Datum: the middle of its lower edge, on the plane of the forks' backs. X forward, Z up (mm).
- Carries a reach truck's two forks and slides sideways with them by ±60.
- Forks: 100 wide, hooks to ISO 2328 class 2A (407 over the bars, lips 16 x 13). Sprung 12 mm pins lock them; they may stand at Y ±108, ±190 or ±305, and must not slide off the ends.
- Load: 15.7 kN, 600 ahead of the forks' faces, or 13 kN forward on each upper hook.
- Two hangers, 25 thick, are welded to its back at Y ±305.
- Bronze pads, 130 x 60, press on its back at X -39, Y ±215, Z 54.
- A camera hangs behind from two M5 screws at Y ±35, Z 307. It looks forward through Y ±55, Z 222 to 282.
- It passes between legs 900 apart.
- 200 a year.

The legs leave 780 for a plate that shifts 60 each way. I take 760, which keeps 10 clear.

The worst case is a fork at Y 108, since the hangers are at 305: 13 kN x 197 mm bends the upper bar forward with 2.6 kN·m. At 40 thick and 107 high below the lip, that makes 90 N/mm². Half the load, 7.9 kN, also hangs on that hook and bends the bar down, which adds about 20.

The blank is plasma-cut from S355, with a window of 530 x 182 that gives the camera its view. Milling does what must be true: both lips, six notches of 16 for the lock pins, and a track 1 deep and 90 high for the pads, left unpainted. Four 11 mm holes bolt the plate down for this, so no clamp is in the cutter's way.

An M12 thread near each end takes a screw whose head stops the forks. The camera's threads are blind, in the back of the upper bar.

The model, in CadQuery:

```python
"""Fork plate. Here x = 0 is the plate's back, 40 behind the brief's datum."""

import cadquery as cq

SIDES = (-1, 1)
PITCH = {3: 0.5, 4: 0.7, 5: 0.8, 6: 1, 8: 1.25, 10: 1.5, 12: 1.75, 16: 2}
CLEARANCE = {3: 3.4, 4: 4.5, 5: 5.5, 6: 6.6, 8: 9, 10: 11, 12: 13.5, 16: 17.5}
LIFTED = 470
SENSOR_PITCH = 70
FORK_TOP = 60 + LIFTED
FORK_T = 45
FORK_Y = 190
HEEL_Z = FORK_TOP - FORK_T
BARS_Z, BARS_H, BARS_W, BARS_T, LIP_W, LIP_H = HEEL_Z + 76, 407, 760, 40, 16, 13
TOOLING_HOLES = [(s * 330, z) for s in SIDES for z in (130, BARS_H - 70)]
FORK_STOPS, TRACK_TOP, TRACK_DEPTH = [(s * 368, BARS_H - 45) for s in SIDES], 90, 1
NOTCHES, NOTCH_W = (-305, -FORK_Y, -108, 108, FORK_Y, 305), 16
CAMERA_Z = 868


def window(u0, u1, v0, v1, radius):
    return (
        cq.Workplane("YZ")
        .center((u0 + u1) / 2, (v0 + v1) / 2)
        .rect(u1 - u0, v1 - v0)
        .extrude(BARS_T)
        .edges("|X")
        .fillet(radius)
    )


def drilled(d, depth, places, front=False):
    """Holes from the plate's back, or from its front."""
    face = cq.Workplane("YZ", origin=(BARS_T if front else 0, 0, 0))
    return face.pushPoints(places).circle(d / 2).extrude(-depth if front else depth)


def tapped(size, depth, places, front=False):
    """Blind threads, with the core drilled three pitches deeper."""
    pitch = PITCH[size]
    thread = drilled(size, depth, places, front)
    return thread.union(drilled(size - pitch, depth + 3 * pitch, places, front))


def block(x0, x1, y0, y1, z0, z1):
    return cq.Workplane("XY").box(x1 - x0, y1 - y0, z1 - z0, centered=False).translate((x0, y0, z0))


def fork_plate_blank():
    blank = (
        cq.Workplane("YZ")
        .center(0, BARS_H / 2)
        .rect(BARS_W, BARS_H)
        .extrude(BARS_T)
        .edges("|X")
        .fillet(5)
    )
    return blank.cut(window(-265, 265, 105, BARS_H - 120, 30))


notches = (
    cq.Workplane("YZ")
    .pushPoints([(y, BARS_H) for y in NOTCHES])
    .slot2D(2 * LIP_H, NOTCH_W, 90)
    .extrude(BARS_T)
)

plate = (
    fork_plate_blank()
    .cut(notches)
    .cut(tapped(5, 12, [(k * SENSOR_PITCH / 2, CAMERA_Z - BARS_Z) for k in SIDES]))
    .cut(drilled(CLEARANCE[10], BARS_T, TOOLING_HOLES))  # it is bolted down by these for milling
    .cut(tapped(12, 25, FORK_STOPS, front=True))  # a screw's head at each end keeps the forks on
    .cut(block(0, TRACK_DEPTH, -BARS_W, BARS_W, 0, TRACK_TOP))  # the pads' track, milled and left bare
)
for z in (0, BARS_H - LIP_H):
    plate = plate.cut(block(0, BARS_T - LIP_W, -BARS_W, BARS_W, z, z + LIP_H))

result = plate
```
